This sleeve lets a tilt cylinder rock on a forklift frame's pin.

- Pin: 30 mm f7, in a fork with a 90 mm gap, open for 45 mm behind the pin.
- Two bought bushes of steel strip with a bronze lining, 30 x 34 x 25 mm, go in from the ends. Grease must reach the space between them from an M6 nipple with a 5.5 mm thread.
- Cylinder cap: S355, its back face 12 mm in front of the pin's axis. It will be cut to fit the sleeve's outside, and the joint is permanent. The cap leaves room for a sleeve of up to 55 mm diameter.
- Full push 69.3 kN, full pull 56.5 kN, along the cylinder's axis.
- Mud, water and slow rocking.
- Quantity: 2,000 a year.

Heavy S355 tube gives most of the shape and welds to the cap. At 47.6 mm outside it leaves a 6.8 mm wall round the bushes. It is cut to 88 mm, so it has 2 mm of play in the fork.

The bushes lie 6 mm apart in a 34 mm seat, 56 mm long in all. Together they carry 69.3 kN / (2 x 25 x 30) = 46 MPa. The seat is bored to size after welding, because the heat pulls the tube out of round. Outside it the bore opens to 37 mm, and short cones lead the bushes in.

The nipple's hole comes out in the gap between the bushes. It sits at the back, 30° off the line of pull, where the pull bends the wall least. A spot face 23 mm from the pin's axis seats the nipple, and leaves a 6 mm wall for its 5.5 mm thread.

CAD program (CadQuery, mm):

```python
"""Base eye."""

import math
import cadquery as cq

EDGE = 0.5  # broken edges
LEAD_ANGLE = 20
BASE_EYE_OD, BASE_EYE_L, BASE_EYE_MOUTH = 47.625, 88, 37
BASE_EYE_EDGE = 1
BASE_BUSH_L, BASE_BUSH_GAP = 25, 6  # the grease comes in between them
BASE_SEAT_L = 2 * BASE_BUSH_L + BASE_BUSH_GAP
BASE_NIPPLE_ANGLE, BASE_NIPPLE_SEAT = 150, 23  # where the pull bends the eye's wall least
BUSH_OD = 34
GREASE_HOLE = 5
SEAT_LEAD = 1  # length of the seats' lead-in cones
NIPPLE_SEAT_D = 10
NIPPLE_D = 6
NIPPLE_TAP_L = 9


def flare(angle=LEAD_ANGLE):
    """What a lead-in adds to the diameter of a bush's seat."""
    return 2 * SEAT_LEAD * math.tan(math.radians(angle))


def nipple_place(angle, radius):
    """A grease nipple's seat on the rim of an eye."""
    x, y = math.cos(math.radians(angle)), math.sin(math.radians(angle))
    return cq.Plane(origin=(radius * x, radius * y, 0), xDir=(0, 0, 1), normal=(x, y, 0))


def nipple_hole(angle, radius):
    """Spot face, thread and grease way."""
    place = cq.Workplane(nipple_place(angle, radius))
    seat = place.circle(NIPPLE_SEAT_D / 2).extrude(radius)
    thread = place.circle(NIPPLE_D / 2).extrude(NIPPLE_TAP_L, both=True)
    way = place.circle(GREASE_HOLE / 2).extrude(radius, both=True)
    return seat.union(thread).union(way)


# upper half of the wall's section, from the bush's seat to the rim
upper = [
    (BUSH_OD / 2, BASE_SEAT_L / 2 - SEAT_LEAD),
    ((BUSH_OD + flare()) / 2, BASE_SEAT_L / 2),
    (BASE_EYE_MOUTH / 2, BASE_SEAT_L / 2),
    (BASE_EYE_MOUTH / 2, BASE_EYE_L / 2 - EDGE),
    (BASE_EYE_MOUTH / 2 + EDGE, BASE_EYE_L / 2),
    (BASE_EYE_OD / 2 - BASE_EYE_EDGE, BASE_EYE_L / 2),
    (BASE_EYE_OD / 2, BASE_EYE_L / 2 - BASE_EYE_EDGE),
]
lower = [(r, -z) for r, z in reversed(upper)]

eye = (
    cq.Workplane("XZ")
    .polyline(upper + lower)
    .close()
    .revolve(360, (0, 0, 0), (0, 1, 0))
    .cut(nipple_hole(BASE_NIPPLE_ANGLE, BASE_NIPPLE_SEAT))
)

result = eye
```
